Four leads rise from a drone's arm into a closed housing with a motor controller inside. Seal the place where they enter.

They pass a 24 mm round hole that goes first through an aluminium clamp and then through the housing's floor, 0.8 mm thick, lying on it. Water can also creep in between clamp and floor, so that joint has to be covered too. Within the clamp only the top 2 mm of the hole is free, because the arm tube lies below.

From the hole's centre the leads stand at (−2, −4.5) and (−2, 4.5), both 4.3 mm thick, at (4, −3), 3 mm, and at (5, 3), 2 mm. Some have plugs on their ends already. There is vibration, the craft sprays crops and its chemicals get everywhere, and the housing reaches perhaps 90 °C. Yearly need: 8,000, four to a craft.

A flat disc does all of this, so I have it cut by water jet from EPDM sheet, which stands the heat and the chemicals. A die could not clear slits 0.6 mm wide from rubber 3 mm thick. It is 25 mm across in a 24 mm hole, so it grips by its own squeeze and needs no groove.

The thickness comes from the joint that it must cover: 2 mm in the clamp plus 0.8 mm of floor is 2.8 mm. A 3 mm disc reaches through both and stands 0.2 mm proud inside.

Each lead has a hole of its own diameter. The plugs would never pass these, so a 0.6 mm slit leads from every hole to the rim and the leads are laid in from the side. Pressing the disc into its smaller hole closes the slits.

CAD program (FreeCAD, mm):

```python
"""Lead seal. Reaches through the pod's floor, and shuts the pod off from the tube and from the joint under the floor"""

import FreeCAD as App
import Part
from FreeCAD import Vector
from math import atan2, degrees

LEAD_SIZES = (4.3, 4.3, 3)
LEAD_SLIT = 0.6
LEAD_HOLE = (31, 24)
LEAD_SEAL = 3


def lead_holes(ways, sizes, height, slit=LEAD_SLIT):
    """Holes with a slit outward from each, through which its lead is laid in; the slits shut as the rubber is squeezed."""
    holes = []
    for (x, y), d in zip(ways, sizes):
        hole = Part.makeCylinder(d / 2, height)
        hole = hole.fuse(Part.makeBox(20, slit, height, Vector(0, -slit / 2, 0)))
        hole.Placement = App.Placement(Vector(x, y, 0), App.Rotation(Vector(0, 0, 1), degrees(atan2(y, x))))
        holes.append(hole)
    return holes


POD_WAYS, POD_LEADS = ((-2, -4.5), (-2, 4.5), (4, -3), (5, 3)), (*LEAD_SIZES, 2)  # plus, minus, signal and lamp

part = Part.makeCylinder(LEAD_HOLE[1] / 2 + 0.5, LEAD_SEAL)
part = part.cut(lead_holes(POD_WAYS, POD_LEADS, LEAD_SEAL))

result = part.removeSplitter()
Part.show(result)
```
